- Anchors a cable harness beside the moving joints of a robot arm, so that the joint's motion doesn't pull at the plugs.
- Fixed to a flat cast wall by two M6 screws, 16 mm apart, with heads 10 mm across.
- Bundles are 17 to 27 mm thick. Their middle runs about 38 to 43 mm to one side of the screws.
- At some places the bundle runs straight away from the wall, at others along it. One piece should serve both.
- Held by cable ties up to 5 mm wide.
- The harness can tug with 50 N, up to 30 mm from the wall.
- Dry air inside the arm; no sharp edge may touch the cables.
- 1,200 a year, four to an arm.

Two directions of cable call for two places to tie. The upright leg has a neck 18 mm wide between two notches: a tie round it holds a bundle that runs away from the wall. At the top of the neck, a slot of 9 x 4 mm leaves a bar 8 mm high, and a tie round that bar holds a bundle that runs along the wall. The full width of 36 mm above and below the neck keeps the tie from slipping off.

The leg's face stands 29 mm from the screws, which puts the middle of a 17 mm bundle at 37.5 and of a 27 mm one at 42.5 mm.

The sheet is 3 mm S235, laser-cut and bent once. A tug of 50 N on the bar gives about 30 MPa beside the slot, and about the same at the bend. Tumbling takes the edges off before zinc plating, for the cables' sake.

CAD program (OpenSCAD, mm):

```openscad
// Cable bracket.

$fn = 96;
eps = 0.01;

clearance = 6.6;  // M6

bracket_thick = 3;
bracket_screws = [[0, -8], [0, 8]];

tie_reach = 29;
tie_wide = 36;
tie_neck = 18;
tie_slot = 9;
tie_bar = 8;
bracket_high = 34;

function arc(x, y, r, a0, a1, steps = 24) =
    [for (i = [0:steps]) let (a = a0 + (a1 - a0) * i / steps) [x + r * cos(a), y + r * sin(a)]];

module oblong(x0, x1, y0, y1, r) {
    translate([x0 + r, y0 + r])
        offset(r = r)
            square([x1 - x0 - 2 * r, y1 - y0 - 2 * r]);
}

// Clearance holes above a joint face.
module clear(points, grip) {
    for (p = points)
        translate([p[0], p[1], -1])
            cylinder(d = clearance, h = grip + 2);
}

// Bent round an inner radius of one thickness.
module angle_bracket(reach, wide, high, thick) {
    bend = 2 * thick;
    rotate([90, 0, 0])
        linear_extrude(wide, center = true)
            polygon(concat(
                [[-10, 0]],
                arc(reach - bend, bend, bend, -90, 0),
                [[reach, high], [reach - thick, high]],
                arc(reach - bend, bend, thick, 0, -90),
                [[-10, thick]]
            ));
}

// The harness is tied to its neck.
module tie_bracket(high, thick, screws) {
    difference() {
        angle_bracket(tie_reach, tie_wide, high, thick);

        translate([tie_reach - thick - eps, 0, 0])
            rotate([90, 0, 90])
                linear_extrude(thick + 2 * eps) {
                    for (side = [0, 1])
                        mirror([side, 0])
                            oblong(tie_neck / 2, tie_wide, high - tie_bar - 10, high - tie_bar, 2);
                    oblong(-tie_slot / 2, tie_slot / 2, high - tie_bar - 4, high - tie_bar, 1);
                }

        clear(screws, thick);
    }
}

tie_bracket(bracket_high, bracket_thick, bracket_screws);
```
